Top plate of a mobile robot, 250 a year: it carries up to 50 kg of customers' equipment and a lidar. Datum: robot centre, x forward. Stay within 500 × 400 mm.

- Four brackets below, at (±109, ±94), each turned 40 degrees to point at the centre. M3 nuts: two at ±27.5 along the bracket and 14 toward the x axis, one in its middle, 14 away from it. A second level may later stand on the deck on brackets with the mirrored pattern, in M4.
- Lidar at the centre: 77 mm square, M3 threads on a 44 mm square, screwed from below. It scans 16 mm and more above the deck.
- The lidar's 5 mm lead goes down at (−62, −73); its plug needs a 10 mm hole.
- A removable accessory plate covers the front 80 mm, held by M3 screws at (156, ±120) and (211, ±72).

It is used outdoors.

With the payload central, the worst case is all 490 N on the middle line between the brackets, 218 mm apart: 490 × 218/4 = 26.7 N m. About 195 mm of width is left there beside the cut-outs, so 3 mm sheet sees 26,700/(195 × 9/6) = 91 MPa. 5052-H32 takes that with room to spare, and it stands the weather.

The deck is laser-cut, 446 × 270 mm with 15 mm corners. The bracket screws are countersunk, so equipment lies flat and nothing rises into the lidar's view. Plain 4.5 mm holes wait for the second level.

The lead's hole is countersunk on both faces to 12 mm, so no sharp edge meets the cable. A 48 × 200 mm window at the front, under the accessory plate, lets users bring their own wiring up. The plate's four M3 threads are tapped straight into the sheet, where 3 mm gives six turns. Keyholes and a few spare holes serve other fittings.

CAD program (CadQuery, mm):

```python
"""Deck."""

import math
import cadquery as cq

SIDES = (1, -1)  # left, right
CLEAR = {3: 3.4, 4: 4.5, 8: 9, 10: 11}  # clearance holes
SINK = {3: 6.8, 4: 9}  # countersinks for ISO 10642


def four(dx, dy, x=0, y=0):
    return [(x + sx * dx, y + sy * dy) for sx in (-1, 1) for sy in SIDES]


SHEET = 3
BRACKET_AT = four(109, 94)
BRACKET_ANGLE = 40
TAB_HOLE = 14
TAB_PITCH = 27.5
DECK_L, DECK_W, DECK_CORNER = 446, 270, 15
LEAD_HOLE = (-62, -73)
LEAD_HOLE_D = 10
LEAD_HOLE_SINK = LEAD_HOLE_D + 2  # on both faces, so that no edge cuts the lead
SPARE_HOLES, AERIAL_HOLE, PLUG_SLOT = [(0, 120), (0, -120), (-183, 0)], (73, 58), (74, -64.5)
KEYHOLES, KEYHOLE_L = [(-2, s * 97) for s in SIDES], 18
ACCESSORY_WINDOW_X, ACCESSORY_WINDOW = 179, (48, 200, 10)  # in the deck, covered by the accessory plate
ACCESSORY_SCREWS = [(x, s * y) for x, y in ((156, 120), (211, 72)) for s in SIDES]
LIDAR_SCREWS, LIDAR_WINDOW_D = four(22, 22), 46  # in the deck, under the lidar


def bracket_place(x, y):
    """A bracket points at the centre; its two outer tabs, on its +y side, face the robot's middle line."""
    angle = math.copysign(BRACKET_ANGLE, x * y) + (180 if y > 0 else 0)
    return cq.Location((x, y, 0), (0, 0, 1), angle)


def on_bracket(at, x, y):
    return (bracket_place(*at) * cq.Location((x, y, 0))).toTuple()[0][:2]


TAB_HOLES = [(-TAB_PITCH, TAB_HOLE), (0, -TAB_HOLE), (TAB_PITCH, TAB_HOLE)]
BRACKET_SCREWS = [on_bracket(at, x, y) for at in BRACKET_AT for x, y in TAB_HOLES]
STACKING_HOLES = [on_bracket(at, x, -y) for at in BRACKET_AT for x, y in TAB_HOLES]  # for the next level


def rounded_plate(length, width, corner, x=0):
    return (
        cq.Workplane("XY", origin=(x, 0, 0))
        .box(length, width, SHEET, centered=(True, True, False))
        .edges("|Z")
        .fillet(corner)
    )


deck = (
    rounded_plate(DECK_L, DECK_W, DECK_CORNER)
    .cut(rounded_plate(*ACCESSORY_WINDOW, x=ACCESSORY_WINDOW_X))
    .faces(">Z")
    .workplane(origin=(0, 0, 0))
    .pushPoints(LIDAR_SCREWS)
    .hole(CLEAR[3])
    .pushPoints(STACKING_HOLES + SPARE_HOLES)
    .hole(CLEAR[4])
    .pushPoints([(0, 0)])
    .hole(LIDAR_WINDOW_D)
    .pushPoints([AERIAL_HOLE])
    .hole(14)
    .pushPoints(KEYHOLES)
    .hole(9)
    .pushPoints([(x + KEYHOLE_L / 3, y) for x, y in KEYHOLES])
    .slot2D(KEYHOLE_L, CLEAR[4])
    .cutBlind(-SHEET)
    .pushPoints([PLUG_SLOT])
    .slot2D(37, 12, 45)
    .cutBlind(-SHEET)
    .pushPoints(BRACKET_SCREWS)
    .cskHole(CLEAR[3], SINK[3], 90)
    .pushPoints(ACCESSORY_SCREWS)
    .hole(3)
)
for face in (">Z", "<Z"):
    deck = deck.faces(face).workplane(origin=(*LEAD_HOLE, 0)).cskHole(LEAD_HOLE_D, LEAD_HOLE_SINK, 90)

result = deck
```
